Yearly 300 robot joints need a fixed partition that keeps gear grease out of the motor and holds the motor shaft's locating bearing, 10 x 15 x 4, against 80 N of thrust either way. Take the gear ring's rear face as zero, plus toward the gear: ring and partition share a 50 mm bore, six M3 screws with 5.7 mm heads on a 44 mm circle, a 3 mm dowel on the same circle, midway between two screws, and a 38 x 0.6 mm O-ring, and the bearing lies from -3.1 to +0.9 mm, where an 11.4 mm shaft collar begins. A turning cup ends at zero, a turning cam is hollow inside 19.5 mm up to +1.9 mm, the rotor rises to -1.8 mm between diameters of 21.4 and 38.2 mm and to -3.6 mm elsewhere, apart from its hub, which meets the bearing's inner ring, and on the side opposite the dowel two mounting screws end 24 mm from the axis.

The wall has to fit between two turning parts, so its thickness follows them. It is turned from 6061-T6: a rim 3.1 mm deep outside 39.8 mm, and a thin web inside it that leaves 0.5 mm to the rotor's crown and 0.5 mm to the cup.

The bearing's boss rises 1.5 mm into the hollow of the cam, which gives the bearing a full 4 mm seat without more length. A lip, bored 13.4 mm, stops the outer ring and clears the shaft's collar. The thrust reverses, so the bearing is also bonded; the seat is 15.02 mm to leave room for the compound, which sees only 80 / (π x 15 x 4) = 0.4 MPa.

Rim and seat are turned in one chucking. A groove 0.45 mm deep squeezes the O-ring's 0.6 mm cord. The mill cuts slots of 6.4 mm for the screws' heads and a flat 23.9 mm from the axis for the mounting screws' tips.

The model, in FreeCAD:

```python
"""Grease wall. Its face for the gear ring lies on z = 0; the ring's screws hold both"""

import math
import FreeCAD as App
import Part
from FreeCAD import Vector

METRIC = {2.5: (0.45, 2.05, 2.7, 4.5, 2.5, 2), 3: (0.5, 2.5, 3.4, 5.5, 3, 2.5), 4: (0.7, 3.3, 4.2, 7, 4, 3)}
EDGE = 0.3
CLOSE = 0.01  # play of the seats that centre the gear's parts
GAP = 0.5  # between what turns and what stands still
DOWEL_PLAY = 0.2
FLAT = 30
DOWEL_D = 3
MOUNT_ENTRY = 6  # how far the mounting screws reach in from the housing's flat
MOUNT_GUARD = FLAT - MOUNT_ENTRY - 0.1
RING_D = 50
RING_PCD = 44
RING_SCREWS = 6
RING_THREAD = 3
RING_DOWEL_ANGLE = 90
SEAL_BORE, SEAL_CORD, SEAL_DEPTH, SEAL_GROOVE = 38, 0.6, 0.45, 0.8  # the O-ring between the gear ring and this wall
MOTOR_BEARING = (10, 15, 4)  # 6700-2RS
WALL_D, WALL_T, WALL_RIM_H, WALL_RIM_BORE = RING_D - CLOSE, 1.3, 3.1, 39.8
WALL_BOSS_D, WALL_BOSS_H, WALL_LIP_D = 18, 1.5, 13.4
WALL_RECESS_D, WALL_SLOT_W = 36.8, 6.4
WALL_SEAT_D = MOTOR_BEARING[1] + 0.02  # with room for the retaining compound that locates the bearing against the lip


def polar(radius, angles):
    return [(radius * math.cos(math.radians(a)), radius * math.sin(math.radians(a))) for a in angles]


def spaced(count, start=0):
    return [start + k * 360 / count for k in range(count)]


def chamfered(points):
    """Corners (diameter, z) of a turned contour as (radius, z); a third number chamfers that corner."""
    corners, out = [(p[0] / 2, p[1]) for p in points], []
    for k, (r, z) in enumerate(corners):
        if len(points[k]) == 2:
            out.append((r, z))
            continue
        for r1, z1 in (corners[k - 1], corners[(k + 1) % len(corners)]):
            share = points[k][2] / math.hypot(r1 - r, z1 - z)
            out.append((r + (r1 - r) * share, z + (z1 - z) * share))
    return [p for k, p in enumerate(out) if math.dist(p, out[k - 1]) > 1e-6]


def half_section(points):
    corners = [Vector(r, 0, z) for r, z in chamfered(points)]
    return Part.Face(Part.makePolygon(corners + corners[:1]))


def hole(x, y, radius):
    return Part.makeCylinder(radius, 4 * WALL_RIM_H, Vector(x, y, -2 * WALL_RIM_H))


RING_BOLTS = polar(RING_PCD / 2, spaced(RING_SCREWS))
RING_DOWEL = polar(RING_PCD / 2, [RING_DOWEL_ANGLE])


def wall_bore():
    """From the motor's side: the bearing's seat and its lip."""
    lip = MOTOR_BEARING[2] - WALL_RIM_H
    return [(WALL_SEAT_D, -WALL_RIM_H, EDGE), (WALL_SEAT_D, lip), (WALL_LIP_D, lip), (WALL_LIP_D, WALL_BOSS_H)]


inner, outer = SEAL_BORE + SEAL_CORD - SEAL_GROOVE, SEAL_BORE + SEAL_CORD + SEAL_GROOVE
gear_side = [(WALL_BOSS_D, WALL_BOSS_H), (WALL_BOSS_D, -GAP), (WALL_RECESS_D, -GAP), (WALL_RECESS_D, 0),
             (inner, 0), (inner, -SEAL_DEPTH), (outer, -SEAL_DEPTH), (outer, 0), (WALL_D, 0, EDGE)]
motor_side = [(WALL_D, -WALL_RIM_H), (WALL_RIM_BORE, -WALL_RIM_H), (WALL_RIM_BORE, -WALL_T), (WALL_BOSS_D, -WALL_T), (WALL_BOSS_D, -WALL_RIM_H)]
wall = half_section(wall_bore() + gear_side + motor_side).revolve(Vector(0, 0, 0), Vector(0, 0, 1), 360)

for angle in spaced(RING_SCREWS):  # room for the screws' heads
    slot = Part.makeBox(2 * WALL_SLOT_W, WALL_SLOT_W, WALL_RIM_H,
                        Vector(RING_PCD / 2 - WALL_SLOT_W, -WALL_SLOT_W / 2, -WALL_T - WALL_RIM_H))
    slot.rotate(Vector(0, 0, 0), Vector(0, 0, 1), angle)
    wall = wall.cut(slot)

# and for the tips of the lowest mounting screws
wall = wall.cut(Part.makeBox(WALL_D, WALL_D, 2 * WALL_RIM_H, Vector(-WALL_D / 2, -MOUNT_GUARD - WALL_D, -WALL_RIM_H)))

for x, y in RING_BOLTS:
    wall = wall.cut(hole(x, y, METRIC[RING_THREAD][2] / 2))
for x, y in RING_DOWEL:
    wall = wall.cut(hole(x, y, (DOWEL_D + DOWEL_PLAY) / 2))

result = wall.removeSplitter()
Part.show(result)
```
